We need the lower half of a block that holds the rear end of an air bellows on a glove. Heights are from the cloth, lengths from the block's middle. The upper half, a cap 19 mm long and 18 mm wide, meets it at 12 mm and narrows to 16 mm wide at 21 mm. In each of its sides is a recess 7.3 mm wide, with an upward ledge at 17.8 mm that starts 7.05 mm from the centre line. On the axis, at 12 mm, a 6 mm tube or, on the thumb, a rigid stem enters at the rear and a 10 mm bellows neck leaves at the front. The air fitting inside is 10.4 mm across and reaches 7.9 mm to the rear, where it pushes with up to 15.4 N. A plate under the cloth has stitch holes 4.75 mm before and behind the middle, 3 mm to each side. Quantity: 100,000 a year.

The seat is sewn down first and closed later, so it is an open tray with two snap tongues. At 100,000 a year it should leave the mould without slides, and ABS is springy enough for the snap.

The tray is 19 x 18 mm with 1.3 mm walls and floor. Half-round openings of 6 and 10 mm in its ends hold tube and neck, and the rear wall shares the fitting's push with the cap's.

The tongues are 6.8 mm wide and 1.2 mm thick, and rise to 20.8 mm. Their barbs hook 0.4 mm over the cap's ledges with 0.2 mm of play. Closing strains them by about 1.5 x 1.2 x 0.4 / 6² = 2%. A window through the floor below each barb lets the mould's core reach its underside; that is what saves the slides.

Four 1.5 mm holes match the plate's stitches, and the lower edge is rounded by 0.5 mm where it meets the cloth.

CAD program (CadQuery, mm):

```python
"""Base seat."""

import math
import cadquery as cq

NECK_D = 10
TUBE_D = 6
ANCHOR_W, ANCHOR_TOP_W, ANCHOR_H, ANCHOR_WALL, ANCHOR_R = 18, 16, 21, 1.3, 1.2
AIR_Z = 12  # the bellows' axis and the anchor's seam, above the cloth
LONG_ANCHOR = 19
TONGUE_T = 1.2
TONGUE_W = 7
CATCH_Z = 18
CATCH = 0.4
WINDOW_Y = 6.3
SEW_HOLE, SEW_PITCH = 1.5, 6  # four to a seat, for a button sewer whose clamp holds the seat by its sides
SEAT_EDGE = 0.5
DRAFT = 0.6
SHUT_OFF = 3  # the lean of slots and windows where a mould's halves shut on each other


def lean(height, angle=DRAFT):
    return abs(height) * math.tan(math.radians(angle))


def block(length, width, height, radius=0, draft=DRAFT):
    """A rib, pad or pocket, length by width at its tip, from z = 0 up or down."""
    sections = []
    for z, more in ((0, lean(height, draft)), (height, 0)):
        section = cq.Sketch().rect(length + 2 * more, width + 2 * more)
        if radius:
            section = section.vertices().fillet(radius + more).reset()
        sections.append(section.moved(cq.Location((0, 0, z))))
    return cq.Workplane("XY").placeSketch(*sections).loft(ruled=True)


def cap_side(z):
    """Half the width of an anchor's cap at that height."""
    return (ANCHOR_W - (ANCHOR_W - ANCHOR_TOP_W) * (z - AIR_Z) / (ANCHOR_H - AIR_Z)) / 2


def anchor_opening(x, diameter):
    """A round opening of an end wall, which grips a bellows' neck or a tube."""
    return cq.Workplane("YZ", origin=(x, 0, AIR_Z)).circle(diameter / 2).extrude(2, both=True)


RECESS_Y = cap_side(CATCH_Z) - TONGUE_T - 0.08
BARB_Y = RECESS_Y - CATCH


def barb_window():
    """It runs up through a seat's floor and frees its barb; its open sides lean as shut-offs"""
    wall = ANCHOR_W / 2 - TONGUE_T
    sections = []
    for z, outer in ((0, wall + lean(AIR_Z)), (AIR_Z, wall), (CATCH_Z, cap_side(CATCH_Z) - TONGUE_T)):
        more = lean(CATCH_Z - z, SHUT_OFF)
        depth = outer - WINDOW_Y + more
        section = cq.Sketch().push([(0, outer - depth / 2)]).rect(TONGUE_W + 0.2 + 2 * more, depth).reset()
        sections.append(section.moved(cq.Location((0, 0, z))))
    return cq.Workplane("XY").placeSketch(*sections).loft(ruled=True)


def make_seat():
    """An anchor's lower half: a tray that is sewn to the cloth, with two tongues that snap over the cap."""
    length, top = LONG_ANCHOR, ANCHOR_H - 0.2
    shrink = 2 * lean(AIR_Z)

    seat = (
        block(length - shrink, ANCHOR_W - shrink, -AIR_Z, ANCHOR_R)
        .translate((0, 0, AIR_Z))
        .faces("<Z")
        .edges()
        .fillet(SEAT_EDGE)
    )
    pocket = block(
        length - 2 * ANCHOR_WALL - shrink, ANCHOR_W - 2 * ANCHOR_WALL - shrink, ANCHOR_WALL - AIR_Z, 0.4
    ).translate((0, 0, AIR_Z))
    window = barb_window()
    seat = (
        seat.cut(pocket)
        .cut(anchor_opening(-(length / 2 - 1), TUBE_D))
        .cut(anchor_opening(length / 2 - 1, NECK_D))
        .cut(window)
        .cut(window.mirror("XZ"))
    )

    tongue = (
        cq.Workplane("YZ")
        .polyline([
            (ANCHOR_W / 2 - TONGUE_T, AIR_Z), (ANCHOR_W / 2, AIR_Z), (cap_side(top), top), (RECESS_Y + 0.35, top),
            (BARB_Y, CATCH_Z + 0.5), (BARB_Y, CATCH_Z), (cap_side(CATCH_Z) - TONGUE_T, CATCH_Z),
        ])
        .close()
        .extrude(length, both=True)
        .intersect(block(TONGUE_W - 0.2, 2 * ANCHOR_W, top - AIR_Z).translate((0, 0, AIR_Z)))
    )
    seat = seat.union(tongue).union(tongue.mirror("XZ"))

    sew_holes = (
        cq.Workplane("XY")
        .rarray(length / 2, SEW_PITCH, 2, 2)
        .circle(SEW_HOLE / 2)
        .extrude(ANCHOR_WALL + 0.5, both=True)
    )
    return seat.cut(sew_holes)


result = make_seat()
```
